Three identical hinges let a folding hose arm swing level under a truck's battery. Each needs a bearing block.

- It holds a flanged plastic bush: 23 mm outside, 20 mm long below a 30 mm flange that lies on the top face.
- Datum: the pin's upright axis. In two places the block stands out from an upright steel face 47.5 mm away. In the third it hangs under a level plate whose edge ends 24 mm from the axis on the same side.
- The elbow hangs free between the end hinges. Arm and hoses weigh about 100 N, some 180 mm off the line between them, so each end hinge sees a tilting moment of about 9 N m.
- The links are 76 mm wide; stay within that.
- No greasing. 360 a year.

Tilting, not weight, loads this hinge, so the bush must be held over its full length. Plate of 25.4 mm does that for a 20 mm bush. In 12.7 mm plate only 12.7 mm would be backed, and because edge pressure falls with the square of the length, it would be about 2.5 times as high.

The shape is a plain tongue, 44 mm wide, which leaves 10.5 mm of steel beside the 23 mm bore. The free end reaches 22 mm past the axis with corners of 20 mm radius, so nothing catches as the links swing. The other end is cut square at 47.5 mm. It butts against an upright face, or laps 23.5 mm under the level plate, so one part serves all three places.

It is plasma cut from S355, which welds readily, and the bore is reamed for the press fit of the bush.

The model, in FreeCAD:

```python
"""Arm lug."""

import FreeCAD as App
import Part
from FreeCAD import Vector

T25 = 25.4
ARM_LUG_L = 47.5
ARM_LUG_W = 44
ARM_OD = 23  # housing bore
ARM_T = 1.5  # flange thickness


def make_arm_lug():
    half = ARM_LUG_W / 2
    bottom = -ARM_T - T25
    plate = Part.makeBox(ARM_LUG_W, ARM_LUG_L + half, T25, Vector(-half, -ARM_LUG_L, bottom))
    corners = [e for e in plate.Edges if e.BoundBox.ZLength > T25 / 2 and e.CenterOfMass.y > 0]
    plate = plate.makeFillet(half - 2, corners)
    bore = Part.makeCylinder(ARM_OD / 2, T25 + 2, Vector(0, 0, bottom - 1))
    return plate.cut(bore)


result = make_arm_lug()
Part.show(result)
```
